The lower arm of a bench robot is open on both sides, with belts on the left and the cable harness on the right. One cover has to suit either side.

- It seats on a flat face. From the shoulder axis as datum, the face's outline is a 60 mm radius there, a 53 mm radius at x = 260 mm, and a waist 84 mm high between them.
- Six M4 threads in the face: (−55, 0), (308, 0), (50, ±37) and (210, ±37) mm.
- Pulleys and shafts stand up to 10 mm above the face, and the harness clips up to 10.8 mm along the centre line.
- The face is aluminium. Cover and arm can run 30 K warmer than when they were fitted.
- It is taken off for belt service and carries no load.
- Dry rooms; 800 a year.

At 800 a year from one mould, I choose injection-moulded ABS. The outline is symmetric about the arm's centre line, so the same piece fits left and right.

The crown is 14 mm high with a 2.5 mm wall, which leaves 11.5 mm inside and 0.7 mm over the harness clips. The sides rise from a short skirt through a sloping shoulder, so the piece draws straight off its core.

The screw heads sit in open pockets on 3 mm of solid plastic, and the pocket walls are 2.2 mm. The end screws are 363 mm apart. ABS outgrows aluminium by about 67 millionths per kelvin, which is 0.7 mm over 30 K. The two end holes are therefore slots of 4.5 × 6 mm, which let each end move 1 mm either way, with room for moulding shrinkage. The four round holes locate the cover.

CAD program (FreeCAD, mm):

```python
"""Arm cover."""

import math
import FreeCAD as App
import Part
from FreeCAD import Vector

ARM_L = 260
M4_CLEAR, M4_HEAD = 4.5, 7
SHOULDER_R, ELBOW_R, WAIST, WAIST_BLEND = 60, 53, 42, 14
ARM_COVER_H = 14
COVER_WALL = 2.5
COVER_SEAT = 3
ARM_COVER_SLOT = 6  # its two end holes are slots, for the moulding's shrinkage and its growth with warmth
ARM_COVER_SCREWS = [(5 - SHOULDER_R, 0, 180), (ARM_L + ELBOW_R - 5, 0, 0),  # x, y and the way its pocket opens
                    *[(x, s * (WAIST - 5), s * 90) for x in (50, 210) for s in (1, -1)]]


def line(a, b):
    return Part.LineSegment(a, b).toShape()


def arc(a, b, c):
    return Part.Arc(a, b, c).toShape()


def slot(x1, x2, r, z):
    """Outline of a slot along x, with its end centres at x1 and x2."""
    return Part.Wire([
        line(Vector(x1, -r, z), Vector(x2, -r, z)),
        arc(Vector(x2, -r, z), Vector(x2 + r, 0, z), Vector(x2, r, z)),
        line(Vector(x2, r, z), Vector(x1, r, z)),
        arc(Vector(x1, r, z), Vector(x1 - r, 0, z), Vector(x1, -r, z)),
    ])


def waist_blend(x, end_r, way, inset, z):
    """Three points of the upper blend, from the round end at x to the waist."""
    cy = WAIST + WAIST_BLEND
    cx = way * math.sqrt((end_r + WAIST_BLEND) ** 2 - cy ** 2)
    centre = Vector(x + cx, cy, z)
    to_end = Vector(-cx, -cy, 0).normalize()
    to_waist = Vector(0, -1, 0)
    middle = (to_end + to_waist).normalize()
    return [centre + d * (WAIST_BLEND + inset) for d in (to_end, middle, to_waist)]


def arm_side(inset=0, z=0):
    """Side view of the lower arm and its covers."""
    s1, s2, s3 = waist_blend(0, SHOULDER_R, 1, inset, z)
    e1, e2, e3 = waist_blend(ARM_L, ELBOW_R, -1, inset, z)
    t1, t2, t3, f1, f2, f3 = [Vector(p.x, -p.y, p.z) for p in (s1, s2, s3, e1, e2, e3)]
    return Part.Wire([
        arc(s1, Vector(inset - SHOULDER_R, 0, z), t1),
        arc(t1, t2, t3),
        line(t3, f3),
        arc(f3, f2, f1),
        arc(f1, Vector(ARM_L + ELBOW_R - inset, 0, z), e1),
        arc(e1, e2, e3),
        line(e3, s3),
        arc(s3, s2, s1),
    ])


def cover_body(height, wall=0):
    """A cover on z = 0: a short skirt, a sloping shoulder and a flat crown; with a wall, the room under it."""
    rows = [(0, 0, 3), (0.4, 0.2, 14), (1.8, 0.42, 32), (4.4, 0.66, 44), (7.4, 0.86, 55), (10, 0.96, 72), (13, 1, 87)]  # inset, share of the height, slope
    wires = []
    for inset, share, slope in rows:
        a = math.radians(slope)
        z = share * height - wall * math.sin(a) if share else 0
        wires.append(arm_side(inset + wall * math.cos(a), z))
    return Part.makeLoft(wires, True, False, False, 8)


def cover_scallops(screws, wall=0):
    """The open pockets for the cover's screw heads; with a wall, the bosses under them."""
    r = M4_HEAD / 2 + 1.5 + wall
    z = -1 if wall else COVER_SEAT
    height = 20
    top_r = r + height * math.tan(math.radians(8))
    pocket = Part.makeLoft([slot(0, 12, r, z), slot(0, 12, top_r, z + height)], True, True)
    scallops = []
    for x, y, way in screws:
        place = App.Placement(Vector(x, y, 0), App.Rotation(Vector(0, 0, 1), way))
        scallops.append(pocket.transformed(place.toMatrix()))
    return scallops


def cover_outside(height, screws):
    cover = cover_body(height).cut(cover_scallops(screws))
    holes = []
    for x, y, _ in screws[:2]:
        half = (ARM_COVER_SLOT - M4_CLEAR) / 2
        hole = Part.Face(slot(x - half, x + half, M4_CLEAR / 2, -1)).extrude(Vector(0, 0, COVER_SEAT + 2))
        holes.append(hole.translated(Vector(0, y, 0)))
    for x, y, _ in screws[2:]:
        holes.append(Part.makeCylinder(M4_CLEAR / 2, COVER_SEAT + 2, Vector(x, y, -1)))
    return cover.cut(holes)


def cover_room(height, screws):
    return cover_body(height, COVER_WALL).cut(cover_scallops(screws, COVER_WALL - 0.8))


body = cover_outside(ARM_COVER_H, ARM_COVER_SCREWS)
room = cover_room(ARM_COVER_H, ARM_COVER_SCREWS)

result = body.cut(room).removeSplitter()
Part.show(result)
```
